- Sliding carrier in a valve actuator: takes a piston rod's push and holds a cam against side load. 300 a year.
- Datum: rear face on the stroke axis; x forward, y sideways, z up.
- Cam: 15 thick, 49.96 high, seated at x 12, with M6 threads at z ±19. It takes 9.1 kN along z at x 27.5.
- Four track rollers, 15 wide on 12 mm pins, each with a 1 mm shoe; track floors at y ±60.
- Rod: 11 mm nose, 6.6 long, free by 0.5 mm each way; 18 mm washer and M6 button screw in front, behind the cam.
- Spring guide pins, 10 mm: y −24, z 12.5 and y 24, z −12.5.
- Lock bar: M6 stud at y 38.5, z 12.
- Room: covers at z ±32; a block at x 60.5 when shut; when retracted, the cylinder's front face at x −0.5 and its posts beyond y ±28.5 and z ±20.
- Greased, room air to 60 °C.

Nine kilonewtons must go from the cam into the tracks without bending the piston rod. The yoke is a 12 mm web with two ears, and each ear carries two rollers, at x 16.5 and 49.5. The cam's load falls between them: the rear pair takes 9.1 × 22/33 = 6.1 kN and the front pair 3.0 kN.

Screws alone would let the cam creep, so two lips, 3 mm deep and 50 mm apart, hold it top and bottom. The load presses on 15 × 3 mm of lip, or 202 MPa, which calls for tempered 42CrMo4. It is milled from bar and nickel plated against rust.

The body is 38 mm high to pass between the posts. Only its middle rises to 60 mm, to carry the lips and cam screws. Ears 87.8 mm apart over their outer faces leave each shoe 0.1 mm from its track floor. A recess 5.5 mm deep sinks the rod's washer and screw head below the cam's seat.

CAD program (build123d, mm):

```python
"""Yoke."""

from build123d import *

HEIGHT = 70
G18 = 9.73  # 1/8 pipe thread; none on this part
PITCH = {2: 0.4, 3: 0.5, 4: 0.7, 5: 0.8, 6: 1, 8: 1.25, 10: 1, G18: 0.907}
CORE = {2: 1.6, 3: 2.5, 4: 3.3, 5: 4.2, 6: 5, 8: 6.8, 10: 9, G18: 8.8}
CLEAR = {3: 3.4, 4: 4.5, 5: 5.5, 6: 6.6, 8: 9}
PRESS = 0.02  # interference of the pins
RUN_OUT = 1.6  # pitches drilled beyond a thread
SIDE_SINK = 6.5
LOCK_Y = 38.5
LOCK_Z = 12
LOCK_STUD = 10
SLIDE_W, YOKE_H, YOKE_T, EAR_L, EAR_T = 87.8, 38, 12, 59, 11
YOKE_BOSS, YOKE_R, KEY_H = (10, 27, 30), 11, 3
CAM_H = 50
CAM_SCREW_Z = 19
CAM_SINK_D = 11
PIN_D = 12
LOAD_XS = (16.5, 49.5)
SPRINGS = [(-24, 12.5), (24, -12.5)]  # y and z, either side of the cam
GUIDE_D = 10
NOSE_HOLE = 12
NOSE_SINK = (19.5, 5.5)
AHEAD = (Align.MIN, Align.CENTER, Align.CENTER)
X = Vector(1, 0, 0)
Y = Vector(0, 1, 0)


def facing(way, *point):
    """The place at a point whose z looks along way."""
    return Plane(point, x_dir=Y if way.X else X, z_dir=way).location


def tapped(size, depth):
    Hole(size / 2, depth)
    Hole(CORE[size] / 2, depth + RUN_OUT * PITCH[size])


def yoke_outline():
    top, root, height = YOKE_BOSS
    with BuildSketch() as outline:
        Rectangle(SLIDE_W, YOKE_H)
        Polygon((root, YOKE_H / 2), (top, height), (-top, height), (-root, YOKE_H / 2), align=None)
        mirror(about=Plane.XZ)
        fillet(outline.vertices().filter_by(lambda v: abs(abs(v.X) - root) < 0.1), YOKE_R)
    return outline.sketch


with BuildPart() as yoke:
    extrude(Plane.YZ * yoke_outline(), EAR_L, X)
    for floor, height in ((YOKE_T + KEY_H, HEIGHT), (YOKE_T, CAM_H)):  # two lips are left, which take the cam's load
        with Locations((floor, 0, 0)):
            Box(EAR_L, SLIDE_W - 2 * EAR_T, height, align=AHEAD, mode=Mode.SUBTRACT)
    with Locations(facing(X, YOKE_T, 0, 0)):
        CounterBoreHole(NOSE_HOLE / 2, NOSE_SINK[0] / 2, NOSE_SINK[1])
        with Locations(SPRINGS):
            Hole((GUIDE_D - PRESS) / 2)
    with Locations(facing(-X, 0, LOCK_Y, LOCK_Z)):
        tapped(6, LOCK_STUD + 2)
    with Locations(facing(-X, 0, 0, 0)):
        with GridLocations(0, 2 * CAM_SCREW_Z, 1, 2):
            CounterBoreHole(CLEAR[6] / 2, CAM_SINK_D / 2, SIDE_SINK)
    with Locations([facing(Y, x, 0, 0) for x in LOAD_XS]):
        Hole((PIN_D - PRESS) / 2)

result = yoke.part
```
